Above the top drawer of a desk's steel cabinet, a rail closes the gap, holds the lock and ties the cabinet to the desk top. Positions are from the cabinet's centreline, its front plane and the top's underside.

1. The side panels' inner faces are 377 mm apart. Their 1 mm front lips, reaching 15.5 mm in from those faces, lap over the rail's front.
2. The top drawer's front begins 59 mm below the underside; no gap may show above it.
3. M6 threads in the top at ±110 mm, 43 mm behind the front plane. The welded cabinet's holes may be 0.5 mm out.
4. A 19 mm cam lock with two flats 16 mm apart, upright, sits 152.5 mm to one side and 29 mm down. Its nut is 22 mm across flats.
5. When the desk is lifted by its top, the cabinet hangs from this rail and three others.
6. 800 a year; grey.

One folded channel covers all three jobs. It is 2 mm DC01 steel, laser cut and bent on the press brake, with a 64 mm wide web that lies flat under the desk top.

The front flange is 60 mm deep, so it overlaps the top of the drawer's front by 1 mm and closes the view. It also gives the side lips a flat face for spot welds. The rear flange, 14 mm, stiffens the web where the cabinet hangs from its screws.

The rail is 373 mm long, 2 mm short of each side panel, which clears the bend behind the lip.

The M6 holes are 7.5 mm wide, so they allow 0.75 mm of error each way. The lock's hole is a 19.5 mm circle with flats 16.5 mm apart: room for the coat, while the flats still keep the lock from turning with its key.

The model, in CadQuery:

```python
"""Front rail, drawn upside down: z runs down from the top's underside and y to the rear.
The origin is on the cabinet's centreline, 33 mm behind its front plane."""

import cadquery as cq

HEIGHT = 737
BOARD = 30
UNDER = HEIGHT - BOARD
CASE_W = 381
SKIN = 1
RAIL_T, RAIL_D, RAIL_H, RAIL_LIP, RAIL_BOLT_X, RAIL_BOLT_IN, RAIL_CLEAR = 2, 64, 60, 14, 110, 42, 7.5  # wide holes for a welded case
INSIDE_W = CASE_W - 4 * SKIN
LOCK_Z = 678
LOCK_IN = 36
LOCK_D = 19
LOCK_FLATS = 16
LOCK_CLEAR = 0.5
SIDES = (-1, 1)
RAIL_HOLES = [(s * RAIL_BOLT_X, RAIL_BOLT_IN - RAIL_D / 2) for s in SIDES]

lock = True

y = RAIL_D / 2
piece = (
    cq.Workplane("YZ")
    .polyline([
        (-y, RAIL_H),
        (-y, 0),
        (y, 0),
        (y, RAIL_LIP),
        (y - RAIL_T, RAIL_LIP),
        (y - RAIL_T, RAIL_T),
        (-y + RAIL_T, RAIL_T),
        (-y + RAIL_T, RAIL_H),
    ])
    .close()
    .extrude(INSIDE_W / 2 - 2 * SKIN, both=True)
)
# the inside radius is one thickness
piece = piece.edges("|X").edges(">>Z[1]").fillet(RAIL_T)
piece = piece.edges("|X").edges("<Z").fillet(2 * RAIL_T)

piece = piece.cut(
    cq.Workplane("XY").pushPoints(RAIL_HOLES).circle(RAIL_CLEAR / 2).extrude(RAIL_T)
)

if lock:
    front = cq.Workplane("XZ", origin=(LOCK_IN - INSIDE_W / 2, -RAIL_D / 2, UNDER - LOCK_Z))
    barrel = front.circle((LOCK_D + LOCK_CLEAR) / 2).extrude(-RAIL_T)
    flats = front.rect(LOCK_FLATS + LOCK_CLEAR, 2 * LOCK_D).extrude(-RAIL_T)
    piece = piece.cut(barrel.intersect(flats))

result = piece
```
